Dust must not escape between a sweeper's moving roller cover and the back plate of its dirt container.

- The cover ends in a straight steel edge. Ten millimetres in from the edge are four M4 threads, at 46 and 138 mm to each side of the middle.
- A clamp strip 16 mm wide lies over the same screws.
- The back plate faces the edge squarely, 13.6 mm away in the normal position. While the robot sweeps, the edge moves up to 18 mm up and 28 mm down along it, and the gap grows to 15.1 mm at the upper end and 14.7 mm at the lower.
- The container is 328 mm wide inside.
- The seal must hardly load the cover, which floats on the floor.
- Sand and dust, room temperature, 50 a year.

The gap changes little, so a flat strip of 2 mm chloroprene rubber is enough, and a water jet cuts it without a tool. A laser must not be used: it frees hydrogen chloride from this rubber, which is toxic and corrodes the machine.

It stands 17 mm out from the steel edge. In the normal position it is 3.4 mm longer than the gap, so it bends aside. Its buckling load is about 8 N over the whole width, and how freely the cover then floats is to be tested. At the lower end of the travel it is still 2.3 mm longer than the gap, and at the upper end 1.9 mm. A strip that stands out only 15 mm would stop 0.1 mm short of the plate at the upper end and let dust out. That end has the least to spare, and a worn strip will leak there first. When the cover is fully raised for travel, the tip would reach 1.3 mm into the deck above, so it bends there too, with less than 1 N.

It is 326 mm wide, 1 mm short of the container at each side, so that it doesn't rub on the side sheets. Behind the edge it runs 18 mm back, which puts 8 mm of rubber behind the screw line, as far as the clamp strip reaches. Four 4.5 mm holes match the threads.

The model, in CadQuery:

```python
"""Wiper between the roller cover and the container's back plate.
The origin is on the screw line, in the middle of the width; the cover's steel edge lies at y = -10, and the free end points to -y."""

import cadquery as cq

THIN = 2
STRIP_W = 16
WIPER_OUT = 17  # beyond the steel edge; the gap grows to 15.1 at the upper end of the travel
LONG_STRIP_HOLES = (-138, -46, 46, 138)
HOPPER_Y = 164
CLEAR = {3: 3.4, 4: 4.5, 5: 5.5, 6: 6.6, 8: 9}  # ISO 273 medium

u0 = 1 - HOPPER_Y
u1 = HOPPER_Y - 1
v0 = -STRIP_W / 2 - 2 - WIPER_OUT
v1 = STRIP_W / 2
t = THIN
holes = LONG_STRIP_HOLES
d = CLEAR[4]

part = (
    cq.Workplane("XY")
    .moveTo((u0 + u1) / 2, (v0 + v1) / 2)
    .rect(u1 - u0, v1 - v0)
    .extrude(t)
    .edges("|Z")
    .fillet(2)
    .faces(">Z")
    .workplane(origin=(0, 0, 0))
    .pushPoints([(u, 0) for u in holes])
    .hole(d)
)

result = part
```
